This is the hand end of a two-piece lever that unlocks a trailer stand. Lengths are measured up from the lever's pivot.

- At 20 mm it joins the lower arm, whose end there is a flat, 45 x 6 mm, edge-on to the swing.
- It passes through a slot 7.5 mm wide in the pivot's bracket. The bracket's top is 32.5 mm above the pivot, and the lever leans up to 13.5 degrees.
- A solid bar, 23 mm in diameter, carries the grip and acts as a counterweight. It reaches down to 98 mm and must be held firmly inside this part.
- The grip's mouth is at 298 mm.
- Load: 100 N at 366 mm, in the direction of swing or sideways.
- Used outdoors; 600 a year.

One tube can serve both ends: round where it holds the bar, and pressed flat where it runs through the bracket. S355 tube of 30 x 3 mm has a 24 mm bore, which takes the 23 mm bar, and it presses down to a flat 6 mm thick and about 45 mm wide. That matches the lower arm for a butt weld.

The flat runs from 20 to 45 mm. At full lean the bracket's top edge reaches about 39 mm along the lever, so the thicker part stays outside the slot. A gentle 36 mm run-out leads back to the round.

Sideways load is the worst case at the joint: 100 x 346 / 272 = 127 MPa, well under the 355 MPa yield.

The tube ends at 292 mm, 6 mm short of the grip. Two 10 mm holes on one side, at 125 and 260 mm, let the bar be plug-welded.

Rain runs in at the top, where the gap beside the bar is up to 1 mm, and can't get out past the flat. A 5 mm drain hole at 55 mm lets out all but a few drops. It is on the same side as the other two, which is the underside when the lever leans at rest, and it stays open.

CAD program (CadQuery, mm):

```python
"""Upper lever."""

from math import pi
import cadquery as cq

TUBE_D, TUBE_T = 30, 3
LEVER_TOP = 292
FLAT_TOP = 45
LEVER_SEAM = 20  # two tubes butt-welded inside the bracket, as only tube ends can be flattened
PLUG_D, PLUG_ATS = 10, (125, 260)  # holes on the +Y side, for plug-welding the solid bar
DRAIN_D, DRAIN_AT = 5, 55  # on the same side, just above the flat; lets rain out, so it isn't welded
FLAT_T, FLAT_W, RUN_OUT = 2 * TUBE_T, pi * (TUBE_D - TUBE_T) / 2 + TUBE_T, 1.2 * TUBE_D


def flattened_end(end, shoulder):
    """A tube along z, pressed shut from its end to the shoulder."""
    run_out = RUN_OUT if shoulder > end else -RUN_OUT

    def transition(wall):
        return (
            cq.Workplane("XY", origin=(0, 0, shoulder))
            .slot2D(FLAT_W - 2 * wall, max(FLAT_T - 2 * wall, 0.1), 90)
            .workplane(offset=run_out)
            .slot2D(TUBE_D - 2 * wall + 0.01, TUBE_D - 2 * wall, 90)
            .loft()
        )

    return (
        cq.Workplane("XY", origin=(0, 0, end))
        .slot2D(FLAT_W, FLAT_T, 90)
        .extrude(shoulder - end)
        .union(transition(0))
        .cut(transition(TUBE_T))
    )


tube = (
    cq.Workplane("XY", origin=(0, 0, FLAT_TOP + RUN_OUT))
    .circle(TUBE_D / 2)
    .circle(TUBE_D / 2 - TUBE_T)
    .extrude(LEVER_TOP - FLAT_TOP - RUN_OUT)
)
plug_holes = (
    cq.Workplane("XZ")
    .pushPoints([(0, at) for at in PLUG_ATS])
    .circle(PLUG_D / 2)
    .extrude(-TUBE_D)
)
drain_hole = (
    cq.Workplane("XZ", origin=(0, 0, DRAIN_AT))
    .circle(DRAIN_D / 2)
    .extrude(-TUBE_D)
)

result = flattened_end(LEVER_SEAM, FLAT_TOP).union(tube).cut(plug_holes).cut(drain_hole)
```
